An airspeed probe stands on a drone's thin upper wing skin, and its pressure sensor sits on a removable cover in the lower skin. One piece inside the wing must hold both. Datum: on the probe's centre line, level with the cover opening's front edge, on the chord plane; x outboard, y aft, z up.

- Room: ribs at x = -10 and +51. The upper skin's inside is at z = 20.7 above the pylon screws, falling to 14.5 at the front cover screw.
- Pylon: two 2.2 mm tapping screws from above at x = ±6.5, y = 30, reaching down to z = 17.
- Hose connections: 4 mm hoses at x = 0, y = 14 and 22.
- Cover: two such screws from below at x = 32, y = 5 and 31, seating at z = -6.5 and reaching z = -1.
- Sensor: x 22 to 42, y 10 to 26, z -7 to 1.
- Handling load: 10 N sideways on the probe, 17 mm above the skin.
- 120 a year, -15 to +35 °C.

The skin is too thin to hold a screw, so a plate bonded under it spreads the load. It is 1.6 mm thick, follows the skin's curve and covers 51.5 x 42 mm between the ribs. Curved plate and long posts in one piece suit powder-printed PA12.

Under the pylon, two 5.8 mm bosses reach down to z = 15, so each screw has 3.7 mm of thread. The 10 N knock pulls on a screw with roughly the same force, which this holds easily.

Two 6.2 mm posts run down to the cover's seats, about 21 and 27 mm long. They pass the sensor fore and aft with nearly 2 mm to spare, and give each cover screw 5.5 mm of thread. Pilot holes are 1.7 mm. Two 5.5 mm holes let the hoses reach their nipples.

CAD program (build123d, mm):

```python
"""Probe hard point. Bonded under the upper skin; takes the pylon's screws from above, and the sensor cover's from below.

Drawn in the wing's own frame: the brief's datum lies at x = 608, y = 48, z = 0 here, and the axes point the same ways."""

import math
from build123d import *

SKIN = 0.7
EDGE = 0.8  # half the thickness of a trailing edge
GLUE = 0.1
PILOT = 1.7  # for 2.2 tapping screws
ROOT, TIP, CHORD, SWEEP = 105, 1131, 295, 58
THICK, CAMBER = 0.125, 0.03  # no washout, so that the skins part on a plane
PROBE_X = 608
FOOT_SCREWS = [(PROBE_X - 6.5, 78), (PROBE_X + 6.5, 78)]
NIPPLE_Y = (62, 70)
HOSE_HOLE = 5.5
SENSOR = (20, 16, 8)
SENSOR_AT = (640, sum(NIPPLE_Y) / 2, -3)
SENSOR_HATCH, SENSOR_POSTS, SENSOR_SEAT = (626, 654, 48, 84), [(640, 53), (640, 79)], -7.5  # in the lower skin
ADD, CUT, KEEP = Mode.ADD, Mode.SUBTRACT, Mode.INTERSECT
UPRIGHT = (Align.CENTER, Align.CENTER, Align.MIN)


def block(x0, x1, y0, y1, z0, z1, mode=ADD):
    """A box between these faces, in the part that is being built."""
    with Locations((x0, y0, z0)):
        Box(x1 - x0, y1 - y0, z1 - z0, align=Align.MIN, mode=mode)


def barrel(start, end, d, mode=ADD):
    """A cylinder from point to point, in the part that is being built."""
    way = Vector(end) - Vector(start)
    with Locations(Plane(start, z_dir=way)):
        Cylinder(d / 2, way.length, align=UPRIGHT, mode=mode)


def curve(points):
    return Edge.make_spline(points, parameters=list(range(len(points))))


def loop(*runs):
    """A closed wire: a curve through each run of points, and straight lines between the runs."""
    edges = []
    for run, following in zip(runs, runs[1:] + runs[:1]):
        if len(run) > 1:
            edges.append(curve(run))
        if (Vector(run[-1]) - Vector(following[0])).length > 1e-6:
            edges.append(Edge.make_line(run[-1], following[0]))
    return Wire(edges)


def steps(first, last, count):
    return [first + (last - first) * k / count for k in range(count + 1)]


def foil(u, lead, chord, side, thick=THICK, camber=CAMBER):
    """(y, z) on the upper (1) or lower (-1) face of a four-digit section, at the share u of its chord."""
    half = 5 * thick * (0.2969 * math.sqrt(u) - 0.126 * u - 0.3516 * u ** 2 + 0.2843 * u ** 3 - 0.1036 * u ** 4)
    line = camber * ((0.8 * u - u * u) / 0.16 if u < 0.4 else (0.2 + 0.8 * u - u * u) / 0.36)
    return Vector(lead + u * chord, chord * (line + side * half) + side * EDGE * u)


def foil_run(x, lead, chord, side, inset=0.0, share=(0, 1), **shape):
    """Points along one face at span x, from nose to tail."""
    run = []
    for root in steps(math.sqrt(share[0]), math.sqrt(share[1]), 14):
        here = foil(root ** 2, lead, chord, side, **shape)
        along = (foil((root + 1e-6) ** 2, lead, chord, side, **shape) - here).normalized()
        run.append(Vector(x, here.X + side * along.Y * inset, here.Y - side * along.X * inset))
    return run


def foil_loop(x, lead, chord, inset=0.0, share=(0, 1), **shape):
    upper, lower = (foil_run(x, lead, chord, side, inset, share, **shape) for side in (1, -1))
    if share[0] == 0:
        upper[0] = lower[0] = Vector(x, lead + inset, 0)
    return loop(upper, lower[::-1])


def planform(x):
    """The wing's leading edge and chord."""
    lead = SWEEP * (x - ROOT) / (TIP - ROOT)
    return lead, CHORD - lead


def wing_body(x0, x1, inset=0.0, share=(0, 1)):
    return Solid.make_loft([foil_loop(x, *planform(x), inset, share) for x in (x0, x1)], ruled=True)


x = SENSOR_AT[0]
with BuildPart() as point:
    block(PROBE_X - 9.5, x + SENSOR[0] / 2, SENSOR_HATCH[2], 90, 10, 30)
    add(wing_body(PROBE_X - 20, x + 20, 2.4, (0.01, 0.6)), mode=CUT)
    for px, py in FOOT_SCREWS:
        barrel((px, py, 15), (px, py, 30), 5.8)
    for px, py in SENSOR_POSTS:
        barrel((px, py, SENSOR_SEAT + 1), (px, py, 29), 6.2)
        barrel((px, py, SENSOR_SEAT), (px, py, SENSOR_SEAT + 8), PILOT, CUT)
    add(wing_body(PROBE_X - 20, x + 20, SKIN + GLUE, (0, 0.7)), mode=KEEP)
    for px, py in FOOT_SCREWS:
        barrel((px, py, 14), (px, py, 30), PILOT, CUT)
    for y in NIPPLE_Y:
        barrel((PROBE_X, y, 5), (PROBE_X, y, 30), HOSE_HOLE, CUT)

result = point.part
```
